Slip clutches protect a toy robot's drive when a child holds a moving part. Each sits inside a drum, and this piece closes the drum's end and carries the clutch. Heights are from its outer face.

1. Drum: end Ø30 (Ø27.4 on one of the four), mouth at 2 mm, bore Ø23.2; two windows 5.7 mm wide on opposite sides, from 9.2 to 11.3 mm; two notches at 90° to them to take torque, 3.2 mm wide, 12.8 mm out from the axis and up to 3.8 mm.
2. Hub: journal Ø7 turns in this piece; its disc, Ø17, bears at 2 mm.
3. Toothed plate: Ø22.3, from 5.8 to 7.5 mm; must slide along the axis but turn with this piece.
4. Spring: presses plate and hub toward this piece with up to 12 N, a little more as the teeth ride over.
5. Torque: 0.10 N m at most.
6. Hub, plate and spring are stacked on it, then the drum is pushed over, without tools.
7. Greased; 240,000 a year.

One piece can close the drum, guide the plate and hold the stack if it has two hooks. They rise through notches in the plate, turn it, and click into the drum's windows. The hooks stand 11.1 mm out, near the plate's edge: at 0.10 N m each carries about 5 N, so friction there can't lock the plate against its spring.

Each hook is 5 mm wide at its barb and about 1.3 mm thick, with a barb 0.55 mm larger in radius than the bore. Snapping in strains it by 1.5 × 1.3 × 0.55 / 7.35² = 2 %, which ABS takes for a single assembly.

A spigot of 23.1 mm centres the cap, and two keys pass the torque to the drum, so the hooks needn't. The 7.3 mm bore is the hub's bearing.

It is injection moulded. Openings through the disc under each barb let the mould's halves shut there, so no slides are needed for 240,000 a year.

CAD program (FreeCAD, mm):

```python
"""Clutch cap."""

from math import radians, tan

import FreeCAD as App
import Part
from FreeCAD import Vector

WALL = 2
CORE_DRAFT = 0.6  # bores, bosses and ribs, degrees
SHUT_DRAFT = 3  # edges of windows, where steel shuts on steel
PLAY = 0.3  # on the diameter of a running fit
PILOT_PLAY = 0.1  # on a spigot that locates
SHAFT_FLANGE_D = 30
CLUTCH_BORE, CAP_SPIGOT, CAP_KEY, CAP_GAP = 23.2, 4, 3, 0.15
HOOK_X, HOOK_W, HOOK_T, HOOK_CATCH, HOOK_END, HOOK_BARB = 11.1, 5, 1.3, 9.2, 11, 0.55
RATCHET_OUT = 8.5
JOURNAL_D = 7

ORIGIN, Z_AXIS = Vector(0, 0, 0), Vector(0, 0, 1)


def lean(height, angle=CORE_DRAFT):
    """How far a drafted face leans over that height."""
    return abs(height) * tan(radians(angle))


def section(*points, y=0):
    """A closed outline through points; they are radius and height."""
    corners = [Vector(x, y, z) for x, z in points]
    return Part.Face(Part.makePolygon(corners + corners[:1]))


def rounded_box(width, height, radius, at=(0, 0), z=0):
    x, y = at
    a, b = width / 2, height / 2
    c, d = a - radius, b - radius

    def line(x1, y1, x2, y2):
        return Part.makeLine(Vector(x + x1, y + y1, z), Vector(x + x2, y + y2, z))

    def corner(cx, cy, start):
        return Part.makeCircle(radius, Vector(x + cx, y + cy, z), Z_AXIS, start, start + 90)

    return Part.Wire([
        line(a, -d, a, d), corner(c, d, 0),
        line(c, b, -c, b), corner(-c, d, 90),
        line(-a, d, -a, -d), corner(-c, -d, 180),
        line(-c, -b, c, -b), corner(c, -d, 270),
    ])


def drafted(width, height, radius, wide, narrow, angle=CORE_DRAFT, at=(0, 0)):
    """The rounded box as drawn at height wide, tapering toward height narrow."""
    inset = lean(narrow - wide, angle)
    return Part.makeLoft([
        rounded_box(width, height, radius, at, wide),
        rounded_box(width - 2 * inset, height - 2 * inset, radius - inset, at, narrow),
    ], True, True)


def barb_window(hook, free, width, base, top):
    """The way of the cavity's blade up to a barb: at its top it reaches from the hook, at x, to the barb's free side."""
    half, spread = width / 2, lean(top - base, SHUT_DRAFT)

    def outline(x1, x2, y, z):
        return Part.makePolygon([Vector(x1, -y, z), Vector(x2, -y, z), Vector(x2, y, z), Vector(x1, y, z), Vector(x1, -y, z)])

    return Part.makeLoft([
        outline(hook - lean(top - base), free + spread, half + spread, base),
        outline(hook, free, half, top),
    ], True, True)


def finger_blades(width, tip, root, reach):
    """What is left of a sleeve when it is slit into two fingers, on +X and -X: that wide at height tip."""
    return drafted(2 * reach, width + 2 * lean(root - tip, SHUT_DRAFT), 1, root, tip, SHUT_DRAFT)


def hook_windows():
    """The cavity reaches the undersides of the cap's barbs through these."""
    window = barb_window(HOOK_X, CLUTCH_BORE / 2 + HOOK_BARB + 0.05, HOOK_W, 0, HOOK_CATCH)
    return [window, window.rotated(ORIGIN, Z_AXIS, 180)]


def cap_keys():
    """On +Y and -Y; they clock the cap in its drum, and carry the torque."""
    return [drafted(CAP_KEY, 2.4, 0.3, WALL - CAP_GAP, CAP_SPIGOT - 0.4, 5, at=(0, side * (CLUTCH_BORE / 2 - 0.1))) for side in (1, -1)]


def make_clutch_cap():
    r, bore, rim, barb = (CLUTCH_BORE - PILOT_PLAY) / 2, (JOURNAL_D + PLAY) / 2, WALL - CAP_GAP, CLUTCH_BORE / 2 + HOOK_BARB
    root = HOOK_X - lean(HOOK_CATCH - rim)

    # the barb's slope runs on a little past the cylinder that trims it
    past = 0.15
    drop = past * (HOOK_END - HOOK_CATCH - 0.4) / (barb - HOOK_X)
    hook = section((root - HOOK_T - 0.4, rim), (root, rim), (HOOK_X, HOOK_CATCH), (barb + past, HOOK_CATCH),
                   (barb + past, HOOK_CATCH + 0.4 - drop), (HOOK_X, HOOK_END),
                   (HOOK_X - HOOK_T + 0.1, HOOK_END), (root - HOOK_T, WALL + 0.4), y=-HOOK_W).extrude(Vector(0, 2 * HOOK_W, 0))
    hook = hook.common(finger_blades(HOOK_W - 2 * lean(HOOK_END - HOOK_CATCH, SHUT_DRAFT), HOOK_END, rim, CLUTCH_BORE))
    # turned to keep the cylinder's seam off the barb
    hook = hook.common(Part.makeCylinder(barb, 2 * HOOK_END).rotated(ORIGIN, Z_AXIS, 90))
    hooks = [hook, hook.rotated(ORIGIN, Z_AXIS, 180)]

    cap = section((bore, 0), (SHAFT_FLANGE_D / 2, 0), (SHAFT_FLANGE_D / 2, rim), (r, rim), (r - 0.02, CAP_SPIGOT - 0.5), (r - 0.5, CAP_SPIGOT),
                  (r - 1.4, CAP_SPIGOT), (r - 1.5, rim), (RATCHET_OUT, rim), (RATCHET_OUT - 0.2, WALL), (bore + 0.3, WALL),
                  (bore, WALL - 0.3)).revolve(ORIGIN, Z_AXIS, 360)
    for side in (1, -1):  # the spigot leaves the hooks free
        cap = cap.cut(drafted(5, HOOK_W + 3.6, 0.3, CAP_SPIGOT, rim, at=(side * HOOK_X, 0)))
    cap = cap.multiFuse(cap_keys()).removeSplitter()
    for window in hook_windows():
        cap = cap.cut(window)
    return cap.multiFuse(hooks).removeSplitter()


result = make_clutch_cap()
Part.show(result)
```
